A drone motor's rotor hangs in two ball bearings, 10 × 22 × 6, in one 22 mm bore. This part sits between their outer rings, which don't turn.

Take the lower bearing's top face as zero. The upper bearing's underside is at 6.5 mm, and a lip above holds its outer ring. Between the inner rings, a turning sleeve of 13 mm diameter fills the whole 6.5 mm. A wave washer pushes the lower outer ring upward with about 30 N. That push must go through the balls and the turning sleeve to the upper bearing, to take the play out of both.

Should the upper bearing break up, the lower one must still hold the rotor, which lifts with up to 105 N. The motor is open to damp air. 1,200 a year.

In normal running this ring must carry nothing. If it filled the gap, the washer's push would pass straight from one outer ring to the other, and the balls would keep their play. So I make it 6.35 mm long, 0.15 mm short of the gap.

If the upper bearing fails, the lower outer ring rises by that 0.15 mm, meets the spacer and passes the lift, together with the washer's push, to the ring and lip above. Over its smaller end face that is only (105 + 30) N / 107 mm² = 1.3 MPa.

The outside is 21.9 mm, a loose fit in the 22 mm bore. The 17.8 mm bore stands 2.4 mm clear of the turning sleeve and leaves a wall of 2.05 mm. One outer edge has a 0.3 mm chamfer.

It is turned from 303 stainless bar, which cuts well and doesn't rust in the open motor.

The model, in CadQuery:

```python
"""Bearing spacer."""

import cadquery as cq

PILOT_PLAY = 0.1
SPACER_BORE, SPACER_SHORT = 17.8, 0.15
BEARING_D = 22
BEARING_W = 6
LOWER_BEARING_Z = 22
UPPER_BEARING_Z = 34.5

SPACER_Z = LOWER_BEARING_Z + BEARING_W
OUTER_SPACER = (SPACER_BORE, BEARING_D - PILOT_PLAY, UPPER_BEARING_Z - SPACER_Z - SPACER_SHORT)  # bore, outside, length


def spacer(bore, outside, length):
    return (
        cq.Workplane("XY")
        .circle(outside / 2)
        .extrude(length)
        .faces(">Z")
        .chamfer(0.3)
        .faces(">Z")
        .workplane()
        .hole(bore)
    )


result = spacer(*OUTER_SPACER)
```
